Design the rod that passes the crank's motion to the rocker over the little finger of a powered hand orthosis.
- Pivots 62 mm apart, parallel.
- Crank end: enters a slot 4 mm wide, which runs 6.5 mm past the pivot, and hangs on a 1.97 mm pin, which the wearer pulls out by hand to free the finger.
- Rocker end: the rocker is a flat tongue 3.9 mm thick with a round end of 2.75 mm radius. The joint is made with a shoulder screw, 1.97 mm across and 7 mm long under the head, with an M1.6 thread of 2.8 mm behind it. Width there at most 11 mm.
- Load: up to 50 N along the rod, push or pull.
- Greased, open to sweat.
- One a device, 100 devices a year.

The two ends decide the shape: an eye that fits inside the crank, and a fork that fits round the rocker.

The rod is 3.9 mm thick, so the eye enters the 4 mm slot, and it has a plain 2 mm hole from which the release pin draws freely. At the other end it widens to a 10 mm fork with a 4 mm slot. The near cheek is reamed for the screw's shoulder and the far one tapped M1.6, so no nut stands out. The slot runs 6.5 mm past the pivot, which clears the rocker's round end. Its bottom has the curve of a 63 mm slitting saw. A 25 mm saw cannot cut it: from the fork's end the cut is 6.5 + 2.75 = 9.25 mm deep, which would leave 12.5 − 9.25 = 3.25 mm beside that saw's axis, and its 8 mm bore alone needs 4 mm. The 63 mm saw leaves 31.5 − 9.25 = 22 mm for the arbor.

Between them the shank is 3.5 mm wide. Under 50 N it carries 50 / (3.5 × 3.9) = 3.7 MPa, and it would buckle only at some 2,500 N, so handling matters more than load. It is milled from 7075-T6, like any small part that needs true holes and a clean thread, and anodised clear.

The part in CadQuery (millimetres):

```python
"""Short push rod."""

import math
import cadquery as cq

PIN = 2
EYE, BARREL, TONGUE, SLOT = 2.75, 10, 3.9, 4
FORK_DEPTH = 6.5
FORK_ROOT = 2.5
SAW, CORNER = 63, 2.2  # slitting saw that leaves the slot's round bottom, large enough for its arbor to clear the fork; inside corners
ROD = 3.5
CUFF_THREAD = 1.6
PUSH_ROD = 62  # the distance between its pivots


def rod_outline(length, width=ROD, eye=EYE, corner=CORNER):
    """A bar with a round eye at each end and every inside corner rounded."""
    half = width / 2
    # centre of the inside corner's arc, and where that arc meets the eye
    x, y = math.sqrt((eye + corner) ** 2 - (half + corner) ** 2), half + corner
    ex, ey = x * eye / (eye + corner), y * eye / (eye + corner)
    return (
        cq.Workplane("XY")
        .moveTo(x, half)
        .lineTo(length - x, half)
        .tangentArcPoint((length - ex, ey), relative=False)
        .threePointArc((length + eye, 0), (length - ex, -ey))
        .tangentArcPoint((length - x, -half), relative=False)
        .lineTo(x, -half)
        .tangentArcPoint((ex, -ey), relative=False)
        .threePointArc((-eye, 0), (ex, ey))
        .tangentArcPoint((x, half), relative=False)
        .close()
    )


def peg(x, d, z0, z1):
    """A cylinder along Z at x, from z0 to z1."""
    return cq.Workplane("XY", origin=(x, 0, z0)).circle(d / 2).extrude(z1 - z0)


# The part of the rod that stands out as the barrel of the fork
fork_zone = cq.Workplane("XY").box(
    FORK_DEPTH + FORK_ROOT + EYE + 1, 2 * EYE + 2, BARREL + 2, centered=(False, True, True)
).translate((PUSH_ROD - FORK_DEPTH - FORK_ROOT, 0, 0))
barrel = rod_outline(PUSH_ROD).extrude(BARREL / 2, both=True).intersect(fork_zone)

rod = rod_outline(PUSH_ROD).extrude(TONGUE / 2, both=True).union(barrel)

# The saw that slots the fork
rod = rod.cut(peg(PUSH_ROD + SAW / 2 - FORK_DEPTH, SAW, -SLOT / 2, SLOT / 2))

# The near cheek is reamed for the shoulder, the far one tapped M1.6.
rod = rod.cut(peg(PUSH_ROD, PIN, 0, BARREL))
rod = rod.cut(peg(PUSH_ROD, CUFF_THREAD, -BARREL, 0))

rod = rod.cut(peg(0, PIN, -BARREL, BARREL))

result = rod
```
